Turned by hand, this nut squeezes a rubber grommet onto a 6 mm cable so that a motor's plug stays tight against water jets and oil mist at up to 100 °C; each motor has two such plugs, which makes 60,000 nuts a year. It runs on a plastic neck with an M10 x 1 outside thread that stands 6 mm out of the plug's wall, its last 1.5 mm at the wall being unthreaded, and the grommet is 8.9 mm across and stands 3.2 mm out of the neck's end. The motor's surface lies at least 7.8 mm below the neck's axis, and the moulding tools available cannot unscrew a threaded core.

Because no core can be unscrewed, the nut is moulded on a plain core and its M10 x 1 thread is tapped afterwards. PA6-GF30 V0 takes a cut thread without chipping and bears oil.

The length follows from the stack inside. The end wall is 1.3 mm, the grommet takes 3.2 mm, and the neck enters 4.0 mm, which gives 8.5 mm. The nut's open end then stands 2 mm off the plug's wall. Its first 0.5 mm is opened to 10.2 mm, so it can pass over the unthreaded part of the neck and be drawn up further when the rubber settles.

The outside is 12.4 mm, which leaves at least 1.6 mm to the motor. For the fingers there are 28 shallow grooves, only 0.25 mm deep since the wall is thin: they leave 0.88 mm of it behind the thread and 0.84 mm at the opened mouth. The cable hole is 6.6 mm, with its outer edge chamfered to spare the cable. The outside tapers by 0.7 degrees to leave the mould.

The model, in CadQuery:

```python
"""Gland nut. From its open end at z = 0 to its face."""

import math
import cadquery as cq

DRAFT = 0.7  # degrees, on the outside and its grooves
NECK_D = 10
CABLE_BORE = 6.6
GLAND_PITCH, GLAND_RUN_OUT = 1, 1.5  # gland thread M10 x 1; it is cut, since no core of these moulds unscrews
NUT_D = 12.4
NUT_L = 8.5
NUT_WALL = 1.3
NUT_CHAMFER = 0.6
NUT_TAP, NUT_MOUTH = NUT_L - NUT_WALL - GLAND_RUN_OUT, (10.2, 0.5)  # the mouth clears the run-out, so that the nut draws up one more turn
NUT_GROOVES, GROOVE_D, GROOVE_DEEP, NUT_LAND = 32, 0.8, 0.25, 8  # every eighth groove is left out


def polar(radius, angle):
    return radius * math.cos(math.radians(angle)), radius * math.sin(math.radians(angle))


def around(radius, angles):
    """Places on a circle, each with its X pointing outward."""
    return [cq.Location((*polar(radius, a), 0), (0, 0, 1), a) for a in angles]


bore = NECK_D
slope = math.tan(math.radians(DRAFT))

grooves = [360 * k / NUT_GROOVES for k in range(NUT_GROOVES) if k % NUT_LAND]
groove = cq.Solid.makeCone(GROOVE_D / 2, GROOVE_D / 2 + NUT_L * slope, NUT_L)
groove_cutters = (
    cq.Workplane("XY")
    .pushPoints(around(NUT_D / 2 + GROOVE_D / 2 - GROOVE_DEEP, grooves))
    .eachpoint(lambda loc: groove.moved(loc))
)

nut = (
    cq.Workplane("XZ")
    .polyline(
        [
            (0, 0),
            (NUT_D / 2, 0),
            (NUT_D / 2 - (NUT_L - NUT_CHAMFER) * slope, NUT_L - NUT_CHAMFER),
            (NUT_D / 2 - NUT_L * slope - NUT_CHAMFER, NUT_L),
            (0, NUT_L),
        ]
    )
    .close()
    .revolve(360, (0, 0, 0), (0, 1, 0))
    .cut(groove_cutters)
    .cut(cq.Workplane("XY").circle((NECK_D - GLAND_PITCH) / 2).extrude(NUT_L - NUT_WALL))
    .cut(cq.Workplane("XY").circle(bore / 2).extrude(NUT_TAP))
    .cut(cq.Workplane("XY").circle(NUT_MOUTH[0] / 2).extrude(NUT_MOUTH[1]))
    .faces(">Z")
    .workplane(origin=(0, 0, NUT_L))
    .cskHole(CABLE_BORE, CABLE_BORE + 0.4, 90)
)

result = nut
```
